We need a seal under the battery lid in the side of a robot's base. The lid is a flat steel plate, 76 by 102 mm with 7 mm corners. It closes a window of 54 by 80 mm with 5.5 mm corners, on the same centre. The milled seat round the window is flat and larger than the lid. Four M4 screws at ±32.5 and ±45 mm from that centre pull the lid down; their threads in the base are blind. Outside there is grinding dust and hosing down, IP65, and the odd smear of oil. The lid comes off whenever a battery is changed, perhaps once a year. The lid should end up 0.8 mm above its seat. One per robot, 300 a year.

The lid has to seal again after every battery change, so I choose a flat gasket that lifts off whole, not sealant. NBR stands the oil. A sheet of 1 mm squeezed to 0.8 mm gives 20% compression.

The outline follows the lid, and the opening follows the window, which leaves a band 11 mm wide on all four sides. The screw holes are 4.5 mm. They sit in the corners, with about 3 mm of rubber outside them and more than 7 mm between them and the window. Water that creeps down a screw therefore still has to cross the wider part of the band, and the blind threads give it no other way in.

At 300 a year I have it laser-cut from sheet, which needs no die.

The part in build123d (millimetres):

```python
"""Lid gasket."""

import math
from collections import namedtuple
from build123d import *

TOP = Plane.XY


def outline(points):
    """A face through corners (x, y) or (x, y, radius)."""
    with BuildSketch(mode=Mode.PRIVATE) as face:
        with BuildLine():
            Polyline(*[p[:2] for p in points], close=True)
        make_face()
        for x, y, *radius in points:
            if radius:
                fillet(face.vertices().sort_by_distance((x, y, 0))[0], radius[0])
    shape = face.face()
    return shape if shape.normal_at().Z > 0 else -shape


def slab(plane, points, z0, z1, taper=0):
    """An outline on a plane, extruded from z0 to z1."""
    return extrude(plane.offset(z0) * outline(points), amount=abs(z1 - z0), dir=plane.z_dir * math.copysign(1, z1 - z0), taper=taper, mode=Mode.PRIVATE)


def spun(plane, profile, centre=(0, 0)):
    """A profile of corners (radius, z) or (radius, z, fillet), revolved about a plane's normal."""
    return plane.location * Pos(*centre) * Solid.revolve(Plane.XZ * outline(profile), 360, Axis.Z)


def rectangle(x0, x1, y0, y1, r=0):
    return [(x, y, r) if r else (x, y) for x, y in ((x0, y0), (x1, y0), (x1, y1), (x0, y1))]


def slot(length, width):
    with BuildSketch(mode=Mode.PRIVATE) as face:
        SlotOverall(length, width)
    return face.sketch


Bore = namedtuple("Bore", "name d floor top rough at fit mouth", defaults=(0, (0, 0), False, None))  # rough: the opening before; mouth: a lead-in there
Flat = namedtuple("Flat", "name x0 x1 y0 y1 floor top r rim", defaults=(0, 0))  # r: corner radius of a pocket, 0 for an open face; rim: its width, if the middle is cored out
Spot = namedtuple("Spot", "name points d top floor")  # a flat-bottomed counterbore
Ream = namedtuple("Ream", "name points d top floor")
Tap = namedtuple("Tap", "name points d top floor through pitch", defaults=(None, None))  # through: the drill goes on to this height
Groove = namedtuple("Groove", "name d width top floor at", defaults=((0, 0),))  # for an O-ring; d is its middle
Backface = namedtuple("Backface", "name d floor top hole at", defaults=((0, 0),))  # a seat on the far side of a wall, cut through its hole
Keyseat = namedtuple("Keyseat", "name x0 x1 width top floor fit", defaults=(None,))  # a round-ended slot along x; fit: the ISO band that its flanks are finished to
Notch = namedtuple("Notch", "name points width top floor fit", defaults=(None,))  # a round-ended slot between two points
PITCH = {3: 0.5, 4: 0.7, 5: 0.8, 6: 1, 8: 1.25, 10: 1.5, 12: 1.75}
TAP_DRILL = {3: 2.5, 4: 3.3, 5: 4.2, 6: 5, 8: 6.8, 10: 8.5, 12: 10.2}
CLEAR = {3: 3.4, 4: 4.5, 5: 5.5, 6: 6.6, 8: 9, 10: 11, 12: 13.5, 16: 18}
POINT, LEAD_IN = 140, 0.5  # drill point angle; chamfer of seats


def tap_drill(hole):
    """Diameter and floor of the hole that is drilled for a thread."""
    pitch = hole.pitch or PITCH[hole.d]
    return round(hole.d - pitch, 1) if hole.pitch else TAP_DRILL[hole.d], hole.floor - 2 * pitch if hole.through is None else hole.through


def ream_drill(hole):
    return round(hole.d - 0.2, 1), hole.floor - 1


def point_of(d):
    return d / 2 / math.tan(math.radians(POINT / 2))


def cutters(cut):
    """The solids that one feature takes away, in its plane's coordinates."""
    def drilled(d, top, floor):
        return [(0, top), (d / 2, top), (d / 2, floor), (0, floor - point_of(d))]

    def widened(d, top, floor, core, core_floor):
        return [(0, top), (d / 2, top), (d / 2, floor), *drilled(core, floor, core_floor)[1:]]

    if isinstance(cut, Flat):
        return [slab(TOP, rectangle(cut.x0, cut.x1, cut.y0, cut.y1, cut.r), cut.floor, cut.top + 1)]
    if isinstance(cut, Keyseat):
        return [extrude(Pos((cut.x0 + cut.x1) / 2, 0, cut.floor) * slot(cut.x1 - cut.x0, cut.width), amount=cut.top + 1 - cut.floor, mode=Mode.PRIVATE)]
    if isinstance(cut, Notch):
        start, end = (Vector(*point, cut.floor) for point in cut.points)
        return [extrude(Plane((start + end) / 2, end - start, (0, 0, 1)) * slot((end - start).length + cut.width, cut.width), amount=cut.top + 1 - cut.floor, mode=Mode.PRIVATE)]
    if isinstance(cut, Backface):
        return [spun(TOP, rectangle(0, cut.d / 2, cut.floor, cut.top), cut.at)]
    if isinstance(cut, Groove):
        return [spun(TOP, rectangle((cut.d - cut.width) / 2, (cut.d + cut.width) / 2, cut.floor, cut.top + 0.5), cut.at)]
    if isinstance(cut, Bore):
        r = cut.d / 2
        wall = [(r, cut.top + 0.5)] if cut.mouth is None else [(r, cut.mouth - LEAD_IN), (r + LEAD_IN + 0.1, cut.mouth + 0.1), (r, cut.mouth + 0.1), (r, cut.top + 0.5)]
        return [spun(TOP, [(0, cut.floor), (r, cut.floor), *wall, (0, cut.top + 0.5)], cut.at)]
    top = cut.top + 0.5
    if isinstance(cut, Tap):
        profile = widened(cut.d, top, cut.floor, *tap_drill(cut)) if cut.floor != cut.through else drilled(cut.d, top, cut.floor)
    elif isinstance(cut, Ream):
        profile = widened(cut.d, top, cut.floor, *ream_drill(cut))
    else:
        profile = rectangle(0, cut.d / 2, cut.floor, top) if isinstance(cut, Spot) else drilled(cut.d, top, cut.floor)
    one = spun(TOP, profile)
    return [Pos(*point) * one for point in cut.points]


def machine(setups):
    """Cuts the features of each (working plane, features) out of the part that is being built."""
    if setups:
        add([plane.location * solid for plane, cuts in setups for cut in cuts for solid in cutters(cut)], mode=Mode.SUBTRACT)


LID_HALF = (38, 51)
LID_WINDOW = (27, 40)
LID_SCREW = (32.5, 45)
LID_SCREWS = [(a * LID_SCREW[0], b * LID_SCREW[1]) for a in (-1, 1) for b in (-1, 1)]


def about(at, half):
    return at[0] - half[0], at[0] + half[0], at[1] - half[1], at[1] + half[1]


GASKET = 1


def holed(face, points, diameter):
    with BuildSketch(mode=Mode.PRIVATE) as sheet:
        add(face)
        with Locations(*points):
            Circle(diameter / 2, mode=Mode.SUBTRACT)
    return sheet.face()


def battery_lid_blank():
    return outline(rectangle(*about((0, 0), LID_HALF), 7))


def lid_gasket_blank():
    return holed((battery_lid_blank() - outline(rectangle(*about((0, 0), LID_WINDOW), 5.5))).face(), LID_SCREWS, CLEAR[4])


blank = lid_gasket_blank()
thickness = GASKET
setups = ()

with BuildPart() as piece:
    extrude(blank, amount=thickness, dir=(0, 0, 1))
    machine(setups)

result = piece.part
```
